Thirty-two arc magnets, each 2.5 mm thick, 17 mm long and 10 degrees wide, form a 110 mm circle over their backs in the turning shell of a hub motor, and a part behind them must hold them and carry their flux from pole to pole. The shell is aluminium, with a seat bored to 116.05 mm and 21.5 mm deep; a cover's spigot fills the first 3 mm of it, and the magnets end 0.5 mm short of its shoulder. The field at the magnets is about 1.1 T, the peak torque is 6 N m, and 100 are needed a year.

Aluminium carries no flux, so this ring has to be magnetic. Mild steel S235 does it cheaply, and tube saves boring out a solid bar.

The wall between the magnets and the seat comes to 3 mm. Half a pole, 4.7 mm wide, sends its flux through it: 4.7 × 17 × 1.1/(3 × 18) = 1.6 T. That is high but still below saturation.

At 18 mm the ring is 0.5 mm longer than the magnets at each end, and stops 0.5 mm short of the cover's spigot. Its outside is 115.95 mm, which leaves 0.1 mm across for adhesive. The peak torque shears that bond with only 103 N over 6,560 mm², 0.02 MPa, so no key is needed.

Both diameters are turned in one chucking to keep the air gap even. Chamfers on the outside lead the ring into its seat.

The part in CadQuery (millimetres):

```python
"""Rotor ring. z rises into the seat: its mouth is at z = 6, its shoulder at z = 27.5."""

import cadquery as cq

SLIP = 0.05  # taken off the outside for adhesive; the seat is bored over by as much
LEAD_IN = 0.5
RING_D, RING_BORE, RING_FROM, RING_TO = 116, 110, 9.5, 27.5

ring = (
    cq.Workplane("XY", origin=(0, 0, RING_FROM))
    .circle((RING_D - SLIP) / 2)
    .circle(RING_BORE / 2)
    .extrude(RING_TO - RING_FROM)
    .faces("<Z or >Z")
    .edges(cq.selectors.RadiusNthSelector(-1))
    .chamfer(LEAD_IN)
    .faces("<Z")
    .edges(cq.selectors.RadiusNthSelector(0))
    .chamfer(0.3)
)

result = ring
```
